A drone's tail motor sits in a cradle that rocks 35 degrees each way on two ball bearings. Design the front pivot pin.

Datum: the outer face of the cradle's front lug, measured away from the motor. The lug is 6 mm thick, with a reamed 7.00 mm hole. The bearing has a 6 mm bore and is 5 mm wide; its near face is at 6.1 mm. Its inner ring is 8.6 mm outside, and its outer ring begins at 8.8 mm. The inner ring must be held endways on the pin.

The pin has to go in through the bearing's empty 13 mm seat, with the cradle already in place. It carries about 70 N across its axis, from thrust and gyroscopic load. The cradle has its own lever, so the pin drives nothing. It works in rain, and there must be no looseness in the lug. 200 a year.

A short shaft with one fixed end and one bearing seat is a turned part. Stainless 303 resists rain and cuts easily.

- The lug's end is 7.03 mm, a press fit of 0.03, and 5.8 mm long, so it doesn't come through the 6 mm lug.
- A collar of 8.4 mm fills the 6.1 mm to the bearing. It touches only the inner ring and passes the empty 13 mm seat.
- The bearing's end is 6 mm across and 4.9 mm long. It stops 0.1 mm short of the ring's face, so a washer under an M3 screw clamps the ring and not the pin.
- The 2.5 mm hole runs right through and is tapped from the bearing's end.

At the lug's face 70 N acts 8.6 mm out: 600 N mm on a 7 mm section with its 2.5 mm hole, about 18 MPa.

CAD program (build123d, mm):

```python
"""Front tilt pin."""

import math
from build123d import *

TAIL_X = 485
PRESS = 0.03
THREAD_LONG = 9
FRONT_POST = 430
BEARING = (6, 13, 5, 15, 1.1)
CRADLE_FROM = -45
FRONT_LUG_T = 6
PIN_SEAT = 7


def outline(corners, plane=Plane.XY):
    """A sketch through corners (x, y), or (x, y, radius) where they are rounded."""
    points, ends = [Vector(*c[:2]) for c in corners], []
    for k, corner in enumerate(corners):
        at, radius = points[k], corner[2] if len(corner) > 2 else 0
        back, on = (points[k - 1] - at).normalized(), (points[(k + 1) % len(points)] - at).normalized()
        half = math.radians(back.get_angle(on)) / 2
        ends.append((at + back * radius / math.tan(half), at + (back + on).normalized() * radius * (1 / math.sin(half) - 1), at + on * radius / math.tan(half)) if radius else (at,))
    with BuildSketch(plane) as sketch:
        with BuildLine():
            for before, corner in zip(ends[-1:] + ends, ends):
                if (corner[0] - before[-1]).length > 1e-6:
                    Line(before[-1], corner[0])
                if len(corner) > 1:
                    ThreePointArc(*corner)
        make_face()
    return sketch.sketch


def half_section(corners):
    """A sketch of corners (radius, z), to revolve about z."""
    return outline(corners, Plane.XZ)


def rods(d, points, low, high, plane=Plane.XY, mode=Mode.SUBTRACT):
    """Holes, or bosses, at these points of a plane, between two levels."""
    with Locations(*[plane.location * Pos(*p, (low + high) / 2) for p in points]):
        Cylinder(d / 2, abs(high - low), mode=mode)


def shaft(steps, bore=0, edge=0.3, tip=None):
    """A turned piece along z: steps of (diameter, from, to), with its ends broken; the upper one by tip, if that differs."""
    corners = [(d / 2, z) for d, low, high in steps for z in (low, high)]
    (r0, z0), (r1, z1) = corners[0], corners[-1]
    with BuildPart() as piece:
        revolve(half_section([(bore / 2, z0), (r0 - edge, z0), (r0, z0 + edge), *corners[1:-1], (r1, z1 - (tip or edge)), (r1 - (tip or edge), z1), (bore / 2, z1)]), Axis.Z)
    return piece.part


def tapped_pin(steps, ends, edge=0.3, d=3):
    """Drilled through, and tapped from these ends: -1 the lower, 1 the upper."""
    with BuildPart() as pin:
        add(shaft(steps, {3: 2.5, 4: 3.3}[d], edge))
        for end in ends:
            face = steps[-1][2] if end > 0 else steps[0][1]
            rods(d, [(0, 0)], face, face - end * THREAD_LONG)
    return pin.part


FRONT_PIN_GAP = TAIL_X + CRADLE_FROM - (FRONT_POST + BEARING[2] - BEARING[4])
gap = FRONT_PIN_GAP
lug = FRONT_LUG_T

bore, _, wide = BEARING[:3]

result = tapped_pin([(PIN_SEAT + PRESS, 0.2 - lug, 0), (8.4, 0, gap), (bore, gap, gap + wide - 0.1)], (1,))
```
